- Needed: fixed ends for the two extension springs that close a fruit gripper, one on the left and one on the right.
- Each hangs under an aluminium plate with an M4 threaded hole for it.
- The left spring's centre line runs 5 mm below the plate, the right one's 11.5 mm below. Both run level.
- The hook, of 1.2 mm wire, must bear 9 mm from the M4 hole's axis, toward the spring.
- Pull: 40 N at most, repeated at every pick.
- A cover's wall stands 6.5 mm behind the hole's axis.
- Damp, with some juice.
- 60 a year in total.

The springs lie at two heights, which suggests two parts. One part does both if its eye is off centre. The post is 5 + 11.5 = 16.5 mm high with the eye 5 mm from one end, so it stands one way up on the left and the other way up on the right. That leaves one file and one stock bin.

It is printed in PA12 powder, which needs no tool and doesn't rust. The post is 10 mm in diameter, so it clears the wall behind by 1.5 mm, and has a 4.4 mm hole for a long M4 screw that clamps it to the plate.

A tongue 5.7 mm wide and 3 mm thick reaches toward the spring. Its 2.4 mm hole lets the wire hook swing, and the hook bears 9 mm from the screw. Beside the hole 9.9 mm² of plastic remain: 40 N gives 4 MPa. Ahead of it are 2.5 mm, sheared on two faces at 2.7 MPa. Both are low enough for a load that repeats at every pick.

The part in OpenSCAD (millimetres):

```openscad
// Spring anchor.

$fn = 96;

ROOF = 8;
PICK_Z = [-110, -15];
FINGER_ARM = 5.5;
ANCHOR_REACH = 9;
TONGUE = [5.7, 3];
HOOK_HOLE = 2.4;
eps = 0.01;

FINGER_ARMS = [PICK_Z[0] - 0.5 - FINGER_ARM, PICK_Z[1] + 0.5];
LEVER_Z = [FINGER_ARMS[1], FINGER_ARMS[1] - FINGER_ARM - 1];  // left, right: the right lever crosses under the left

// Where the spring's hooks bear: heights on the left and on the right.
spring_ends = [for (z = LEVER_Z) z + TONGUE[1] / 2];

ANCHOR_HEIGHT = -2 * ROOF - spring_ends[1] - spring_ends[0];
top = -ROOF - spring_ends[0];

module disc(diameter, z0, z1, at = [0, 0]) {
    translate([at[0], at[1], z0])
        cylinder(d = diameter, h = z1 - z0);
}

// An eye for a spring's hook, which bears at the origin and pulls along x.
module spring_tongue() {
    linear_extrude(TONGUE[1], center = true)
        difference() {
            offset(r = 2) offset(delta = -2)
                translate([-ANCHOR_REACH - 2, -TONGUE[0] / 2])
                    square([ANCHOR_REACH + 2 + 2.5, TONGUE[0]]);
            translate([-HOOK_HOLE / 2, 0])
                circle(d = HOOK_HOLE);
        }
}

// Drawn as it hangs on the left: the hook bears at the origin, and the plate's underside is at z = 5. On the right it is turned over.
module spring_anchor() {
    difference() {
        union() {
            spring_tongue();
            disc(10, top - ANCHOR_HEIGHT, top, [-ANCHOR_REACH, 0]);
        }
        disc(4.4, top - ANCHOR_HEIGHT - eps, top + eps, [-ANCHOR_REACH, 0]);
    }
}

spring_anchor();
```
